As a robot finger's knuckle bends, a link pushes on the tail of the next segment and bends that too. With the finger straight, and measured from the knuckle axis, its root pin is 8.5 mm toward the palm and 0.6 mm down, and its tail pin 4.2 mm toward the back and 31 mm up. Both are hardened and 2.01 mm thick; the root pin's fork is 2.2 mm wide. At full curl another 2 mm pin stands on the palm side of the line between the two, its centre 2.06 mm off that line and 2.6 mm short of the tail pin. A stalled grip pushes 440 N through the link. The pivots are greased and turn slowly; the tail's can't be reached without taking the finger apart. 600 links a year.

The pins lie 34.06 mm apart, and that is the eye distance. A flat link 2 mm thick leaves 0.1 mm a side in the fork.

I cut it by laser from phosphor bronze and ream the eyes to 2.04 mm, so each eye is its own bearing. The eyes are 3.9 mm across; a separate 3 mm bush would leave only 0.45 mm of metal round it. At stall the pressure is 440 / (2 x 2.01) = 109 MPa, at hardly any speed.

A straight shank 2.8 mm wide would overlap the neighbouring pin by about 0.35 mm at full curl. The shank therefore bows 0.6 mm away, deepest 3 mm from the tail eye, and clears it by about 0.15 mm. The bow costs some bending: 79 MPa of thrust plus 101 MPa makes 180 MPa. Sideways buckling would need about 1,750 N, four times the load.

The part in CadQuery (millimetres):

```python
"""Short curl link, lying flat: the root eye is at the origin, the tail eye toward +x, and the finger's back toward -y."""

from math import hypot
import cadquery as cq

EYE = 2.04
SHORT = 36
TAIL = (4.2, -5)
CURL_ANCHOR = (-8.5, -0.6)
LINK_R = 1.95
CURL_T = 2
CURL_WAIST = 2.8
CURL_BOW = -0.6


def span(a, b):
    return hypot(a[0] - b[0], a[1] - b[1])


def shifted(p, by):
    return p[0] + by[0], p[1] + by[1]


CURL_LINK_L = span(CURL_ANCHOR, shifted(TAIL, (0, SHORT)))


def make_link(thick, length, waist, bow, at):
    """Two eyes and a shank; the bow takes it round a pin."""
    eyes = [(0, 0), (length, 0)]
    shank = (
        cq.Workplane("XY")
        .polyline([
            (0, -waist / 2),
            (at, bow - waist / 2),
            (length, -waist / 2),
            (length, waist / 2),
            (at, bow + waist / 2),
            (0, waist / 2),
        ])
        .close()
        .extrude(thick)
    )
    return (
        shank
        .union(cq.Workplane("XY").pushPoints(eyes).circle(LINK_R).extrude(thick))
        .cut(cq.Workplane("XY").pushPoints(eyes).circle(EYE / 2).extrude(thick))
    )


result = make_link(CURL_T, CURL_LINK_L, CURL_WAIST, CURL_BOW, CURL_LINK_L - 3)
```
